A pneumatic gripper is mounted on a robot flange without hoses. The adapter between them has to carry the load and lead two air lines across.

From the flange's face, z pointing to the gripper:
- Flange: ISO 9409-1-31.5-4-M5, with its 20 mm pilot bore and a 5 mm pin hole.
- Air arrives in two tubes on the axis. The outer one, 7.8 mm in diameter, ends at z = 0 and turns with the flange. The inner one, 4 mm, ends at z = 8 and stands still while the flange turns up to a full turn each way.
- On the gripper's side, which looks down in use, stands a block of 62 x 58 mm with 7 mm corners. Its air ports are on the axis and 7 mm beside it, toward a 62 mm side and away from the flange's pin hole. The flange's screws pass through it.
- 0.6 MPa; 7 kg acting 170 mm from the flange.
- Light, and safe to wipe near food. 50 a year.

Both air lines start on the axis, so the part is turned, and bores and seal grooves come out concentric in one chucking. 6061 keeps it light, and anodising protects it.

A pilot 6 mm long enters the flange. Inside it, one O-ring seals on the outer tube. A second, further in, seals on the inner tube and lets it stand still while the adapter turns. Between them a 14 mm gallery gathers the outer line's air, and a drilled way takes it to the port 7 mm off the axis. The inner line goes straight on.

The gripper's block sits in a pocket 2 mm deep, with 0.1 mm play a side, which keeps it from turning. Each port has a shallow seat for an O-ring there. The flange's four M5 screws pass through 5.5 mm holes and clamp everything.

The disc is 95 mm wide (91 mm above its step) and 32 mm high. That leaves over 3 mm of wall at the pocket's corners, and weighs 0.56 kg. The flange's side is flat, so that it can be wiped. A disc of 120 mm would weigh 0.73 kg even with a ring-shaped dish, 14 mm deep, in that side. And with the gripper hanging down the dish would open upward: 18 mm wide and square in its corners, it could hold up to 68 ml of fat and water, and couldn't be wiped clean as the brief asks.

CAD program (FreeCAD, mm):

```python
"""Gripper adapter."""

import math
import FreeCAD as App
import Part
from FreeCAD import Vector

LEAD_IN = 0.5
FIT = 0.04
BEARING_GRIP = 0.01
FLANGE_PILOT = 20
FLANGE_CIRCLE = 31.5
TOOL_PIN = (5, 12)
FACE_GROOVE = 0.75
ADAPTER_D, ADAPTER_HEIGHT, PILOT_LENGTH = 95, 32, 6  # flat round the flange: this side looks up in use, and is wiped
OUTER_BORE = 8
OUTER_GROOVE = (10.2, -4.5, -2.5)
GALLERY = (14, 0.5, 3.15)
INNER_BORE = 4.1
INNER_GROOVE = (5.6, 4.6, 5.9)
INNER_END = 10
INNER_LEAD = 0.3
AIR_WAY = 3.2
AIR_PORTS = [(0, 0), (0, -7)]
PORT_SEAT = 6.2
WEDGE_SIZE = (62, 58)
WEDGE_CORNER = 7
WEDGE_SINK = 2
WEDGE_PLAY = 0.2
WEDGE_Z = ADAPTER_HEIGHT - WEDGE_SINK
CLEAR = {2.5: 2.9, 3: 3.4, 4: 4.5, 5: 5.5, 6: 6.6, 8: 9, 10: 11}
CENTRE = [(0, 0)]


def circle_of(d, count, start=0):
    return [(d / 2 * math.cos(a), d / 2 * math.sin(a)) for a in (math.radians(start + 360 * k / count) for k in range(count))]


def chamfered(points):
    """A closed outline; a third number chamfers that corner."""
    out = []
    for before, point, after in zip(points[-1:] + points[:-1], points, points[1:] + points[:1]):
        if len(point) == 2:
            out.append(tuple(point))
            continue
        for other in (before, after):
            share = point[2] / math.dist(point[:2], other[:2])
            out.append((point[0] + (other[0] - point[0]) * share, point[1] + (other[1] - point[1]) * share))
    return out


def turn(outline):
    """Revolves an outline of (diameter, z) about the Z axis."""
    points = [Vector(r, 0, z) for r, z in chamfered([(p[0] / 2, *p[1:]) for p in outline])]
    face = Part.Face(Part.makePolygon(points + points[:1]))
    return face.revolve(Vector(0, 0, 0), Vector(0, 0, 1), 360)


def hole(shape, d, z0, z1, at=CENTRE):
    for x, y in at:
        shape = shape.cut(Part.makeCylinder(d / 2, abs(z1 - z0), Vector(x, y, min(z0, z1))))
    return shape


def oblong(width, height, r, z, length):
    block = Part.makeBox(width, height, length, Vector(-width / 2, -height / 2, z))
    return block.makeFillet(r, [e for e in block.Edges if e.BoundBox.ZLength > length / 2])


FLANGE_SCREWS = circle_of(FLANGE_CIRCLE, 4, 45)
TOOL_DOWEL, PIN_HOLE = [(0, FLANGE_CIRCLE / 2)], TOOL_PIN[0] - BEARING_GRIP  # the pin is pressed in by half its length
TOOL_PILOT = [(FLANGE_PILOT - FIT, -PILOT_LENGTH, LEAD_IN), (FLANGE_PILOT - FIT, 0)]


def adapter_outline():
    seam, neck = ADAPTER_HEIGHT / 2, ADAPTER_D - 4
    inside = [(0, INNER_END), (INNER_BORE, INNER_END), (INNER_BORE, GALLERY[2], INNER_LEAD), (OUTER_BORE, GALLERY[2]), (OUTER_BORE, -PILOT_LENGTH, LEAD_IN)]
    return [*inside, *TOOL_PILOT, (ADAPTER_D, 0, 1.5), (ADAPTER_D, seam, 1), (neck, seam), (neck, ADAPTER_HEIGHT, 2), (0, ADAPTER_HEIGHT)]


part = turn(adapter_outline())
for groove in (OUTER_GROOVE, GALLERY, INNER_GROOVE):
    part = hole(part, *groove)
part = part.cut(oblong(WEDGE_SIZE[0] + WEDGE_PLAY, WEDGE_SIZE[1] + WEDGE_PLAY, WEDGE_CORNER + WEDGE_PLAY / 2, WEDGE_Z, WEDGE_SINK))
for port, end in zip(AIR_PORTS, (INNER_END, GALLERY[1] - 1)):
    part = hole(part, AIR_WAY, WEDGE_Z, end, [port])
part = hole(part, PORT_SEAT, WEDGE_Z, WEDGE_Z - FACE_GROOVE, AIR_PORTS)
part = hole(part, CLEAR[5], 0, WEDGE_Z, FLANGE_SCREWS)
part = hole(part, PIN_HOLE, 0, TOOL_PIN[1] / 2, TOOL_DOWEL)

result = part.removeSplitter()
Part.show(result)
```
